Three switch poles with their fuses lie stacked at 115 mm pitch on a steel pan. A wall between neighbouring poles must keep arcs, gas and loose strands from bridging two phases at 600 V.

Positions count to the right from the rotor axis, heights from the pan's front face.

- Separate the poles from the cable lugs, which end at −425 mm, to the line terminals, which end at 181 mm. Coated straps cross the wall's plane from 246 mm on.
- Reach up to the chute fronts and the shield, at 194 mm.
- Stand in the 3 mm gap between the moulded pole bases.
- Let a 25.4 mm square rotor pass and turn, with its axis at 125 mm.
- Locate in the pan's slots, 34 × 2.7 mm, centred at −360, −140 and 152 mm. The pan is 1.9 mm thick, and the case wall lies 20 mm behind its front face.
- Go in from the front before the rotor, 3,000 pieces a year.

This is a plain dividing wall, so a flat sheet is enough: GPO-3 laminate, which insulates and resists arc tracking, routed to outline. At 2.4 mm it has 0.3 mm free on each side in the gap between the bases, and it enters the 2.7 mm slots.

It runs from −432 to 183 mm, past the lugs and the line terminals, and is 194 mm high to meet the shield.

Three tabs, 30 mm wide and 8 mm deep, stand in the pan. The router leaves a 2 mm radius in each inside corner, which widens a tab's root to 34 mm, the length of the slot.

The rotor's corners sweep a 35.9 mm circle. A 41 mm hole clears them by 2.5 mm all round. Once the rotor is through and the shield lies against the front edge, the wall can't come forward, so the tabs stay in their slots and no screws are needed.

The part in FreeCAD (millimetres):

```python
"""Barrier, drawn lying flat: X counts to the right from the rotor axis, Y is the height from the pan's front face, and UP runs through the sheet's thickness."""

import FreeCAD as App
import Part
from FreeCAD import Vector

UP = Vector(0, 0, 1)
ROUTED_R = 2  # inside corners of the laminates
BASE_H = 50
BARRIER_T = 2.4
POST_H = 75
SHIELD_TAB = 152
TAB_L = 30
TAB_H = 8
BARRIER_XS = (-432, 183)
BARRIER_TABS = (-360, -140, SHIELD_TAB)
CHUTE_H = 144


def holes(piece, way, d, points, reach=8):
    """Round holes in the piece being built, to both sides of each point."""
    for point in points:
        start = Vector(point) - way * reach
        piece = piece.cut(Part.makeCylinder(d / 2, 2 * reach, start, way))
    return piece


xs = BARRIER_XS
pan_tabs = BARRIER_TABS

depth = BASE_H + CHUTE_H
barrier = Part.makeBox(xs[1] - xs[0], depth, BARRIER_T, Vector(xs[0], 0, -BARRIER_T / 2))
tabs = [
    Part.makeBox(TAB_L, 2 * TAB_H, BARRIER_T, Vector(x - TAB_L / 2, -TAB_H, -BARRIER_T / 2))
    for x in pan_tabs
]
barrier = barrier.multiFuse(tabs).removeSplitter()
corners = [e for e in barrier.Edges if e.BoundBox.ZLength > BARRIER_T / 2]
barrier = barrier.makeFillet(ROUTED_R, corners)
barrier = holes(barrier, UP, 41, [(0, BASE_H + POST_H, 0)])

result = barrier
Part.show(result)
```
